Two of these keys come with each cabinet lock, 400,000 a year, and each must work either way up, go in with less than 10 N in a greased lock, and turn against a stop at 1 N m. Measured from the plug's face, the keyway has a mouth 9.4 mm high and 2.2 mm wide, 45° seats at 5 to 6 mm that narrow it to a 7 mm blade's height, and an end at 24.8 mm; past the seats, each side has a ward 0.7 mm high from 1.0 mm off centre outwards, and one 0.8 mm wide and 0.4 mm high, its middle 0.25 mm to the other side of centre. Five wafers, 0.8 mm thick, at 12.4 to 20.4 mm in steps of 2 mm, need the blade's edge at 2.4, 2.4, 3.5, 2.4 and 3.5 mm from the axis; other locks use the same three heights, 0.55 mm apart, in any order. A ring of 0.8 mm wire joins the pair.

Every code starts from one blank, stamped from 1.8 mm brass. Panels and tip are coined, then the rebates, grooves and cuts are milled and the key is nickel plated. Both edges are cut alike, and the section repeats after half a turn.

The 9 mm neck fills the keyway's mouth and carries the torque: 1000 / (0.29 × 9 × 1.8²) = 118 MPa in shear, which hard brass bears. Its 45° shoulders seat in the plug and set the depth. The tip, 1.2 mm wide and bevelled, stops 0.5 mm short of the keyway's end.

The cuts' ramps rise at 38°. A full-height tooth between two deep cuts has 1.55 mm for its 1.1 mm rise, so less than about 35° would not fit; steeper ramps jam at lower friction.

The bow is 19.4 mm wide, so 1 N m takes a couple of about 52 N from the fingers. Its 6.2 × 3.5 mm slot lets the ring swing.

CAD program (FreeCAD, mm):

```python
"""Key. x runs from the bow's top to the tip; with the key home, the plug's face is at x = 23."""

import math
import FreeCAD as App
import Part
from FreeCAD import Vector

KEY_T, KEY_L, TIP_W, TIP_BEVEL, TIP_BEVEL_L = 1.8, 47.3, 1.2, 0.3, 1
BOW_L, BOW_W, BOW_END_W, BOW_R, NECK_R = 20.5, 19.4, 17.8, 1.5, 1.2
PANEL_L, PANEL_RIM, PANEL_R, PANEL_DEEP = 16.2, 0.7, 1.5, 0.2
EYE_X, EYE_L, EYE_W = 4.3, 6.2, 3.5
NECK_W, NECK_END, BLADE_W, BLADE_START = 9, 28, 7, 30
SHOULDER_END = NECK_END + (NECK_W - BLADE_W) / 2
REBATE_Y, REBATE_DEEP = 0.9, 0.7
GROOVE_Y, GROOVE_W, GROOVE_DEEP = -0.75, 1, 0.4
RUNOUT_X, RUNOUT_R = 30, 20  # where both run out, in the cutter's arc
CODE = (2, 2, 0, 2, 0)
CUT_STEP, FIRST_CUT, CUT_PITCH, CUT_FLAT, CUT_R, RAMP = 0.55, 35.4, 2, 0.9, 1, 38
CUTS = [(FIRST_CUT + i * CUT_PITCH, BLADE_W / 2 - depth * CUT_STEP) for i, depth in enumerate(CODE)]


def run(rise):
    return rise / math.tan(math.radians(RAMP))


def code_ramps():
    """Top and foot of each ramp between the cuts; a foot lies at the end of the deeper cut's flat."""
    ramps = [((BLADE_START, BLADE_W / 2), (BLADE_START + run(BLADE_W / 2 - CUTS[0][1]), CUTS[0][1]))] if CODE[0] else []
    for pair in zip(CUTS, CUTS[1:]):
        (x, y), (top_x, top_y) = sorted(pair, key=lambda cut: cut[1])
        way = (top_x - x) / CUT_PITCH
        if top_y > y:
            ramps.append(((x + way * (CUT_FLAT / 2 + run(top_y - y)), top_y), (x + way * CUT_FLAT / 2, y)))
    return ramps


def blade_edge():
    """From the shoulder to the tip, cut to the code."""
    last = CUTS[-1][1]
    code = sorted(point for ramp in code_ramps() for point in ramp)
    return [(SHOULDER_END, BLADE_W / 2), *code, (KEY_L - run(last - TIP_W / 2), last), (KEY_L, TIP_W / 2)]


def make_prism(points, direction):
    return Part.Face(Part.makePolygon([*points, points[0]])).extrude(direction)


def round_corners(solid, radius, corners):
    """Fillet the upright edges at the corners, on both sides of the x axis."""

    def at_corner(e):
        c = e.CenterOfMass
        return any(math.dist((c.x, abs(c.y)), corner) < 0.01 for corner in corners)

    return solid.makeFillet(radius, [e for e in solid.Edges if at_corner(e)])


def make_blank():
    edge = [(0, BOW_W / 2), (BOW_L, BOW_END_W / 2), (BOW_L, NECK_W / 2), (NECK_END, NECK_W / 2), *blade_edge()]
    feet = [foot for _, foot in code_ramps()]
    outline = [(x, -y) for x, y in edge] + edge[::-1]
    blank = make_prism([Vector(x, y, -KEY_T / 2) for x, y in outline], Vector(0, 0, KEY_T))
    blank = round_corners(blank, BOW_R, edge[:2])
    blank = round_corners(blank, NECK_R, edge[2:3])
    return round_corners(blank, CUT_R, feet)


def make_eye():
    r = EYE_W / 2
    y = EYE_L / 2 - r
    z = -KEY_T
    right = Vector(EYE_X + r, -y, z), Vector(EYE_X + r, y, z)
    left = Vector(EYE_X - r, y, z), Vector(EYE_X - r, -y, z)
    outline = [
        Part.LineSegment(*right),
        Part.Arc(right[1], Vector(EYE_X, EYE_L / 2, z), left[0]),
        Part.LineSegment(*left),
        Part.Arc(left[1], Vector(EYE_X, -EYE_L / 2, z), right[0]),
    ]
    return Part.Face(Part.Wire([curve.toShape() for curve in outline])).extrude(Vector(0, 0, 2 * KEY_T))


def make_coining():
    """What a die strikes into each face of the key: the bow's panel and the tip's bevel."""
    top, end = [(x, BOW_W / 2 - PANEL_RIM - x * (BOW_W - BOW_END_W) / 2 / BOW_L) for x in (PANEL_RIM, PANEL_RIM + PANEL_L)]
    outline = [top, (top[0], -top[1]), (end[0], -end[1]), end]
    panel = make_prism([Vector(x, y, KEY_T / 2) for x, y in outline], Vector(0, 0, -PANEL_DEEP))
    panel = round_corners(panel, PANEL_R, [top, end])
    bevel = make_prism(
        [
            Vector(KEY_L - TIP_BEVEL_L, -BLADE_W / 2, KEY_T / 2),
            Vector(KEY_L + TIP_BEVEL_L, -BLADE_W / 2, KEY_T / 2 - 2 * TIP_BEVEL),
            Vector(KEY_L + TIP_BEVEL_L, -BLADE_W / 2, KEY_T / 2),
        ],
        Vector(0, BLADE_W, 0),
    )
    return panel.fuse(bevel)


def make_groove(y, width, deep):
    floor = KEY_T / 2 - deep
    top = floor + RUNOUT_R
    diagonal = RUNOUT_R * math.sqrt(0.5)
    start = Vector(RUNOUT_X - RUNOUT_R, y, top)
    foot = Vector(RUNOUT_X, y, floor)
    runout = Part.Arc(start, Vector(RUNOUT_X - diagonal, y, top - diagonal), foot)
    rest = Part.makePolygon([foot, Vector(RUNOUT_X + KEY_L, y, floor), Vector(RUNOUT_X + KEY_L, y, top), start])
    return Part.Face(Part.Wire([runout.toShape(), *rest.Edges])).extrude(Vector(0, width, 0))


key = make_blank().cut(make_eye())

for tool in (
    make_coining(),
    make_groove(REBATE_Y, NECK_W / 2, REBATE_DEEP),
    make_groove(GROOVE_Y, GROOVE_W, GROOVE_DEEP),
):
    key = key.cut(tool).cut(tool.rotated(Vector(0, 0, 0), Vector(1, 0, 0), 180))  # the back is like the front

result = key.removeSplitter()
Part.show(result)
```
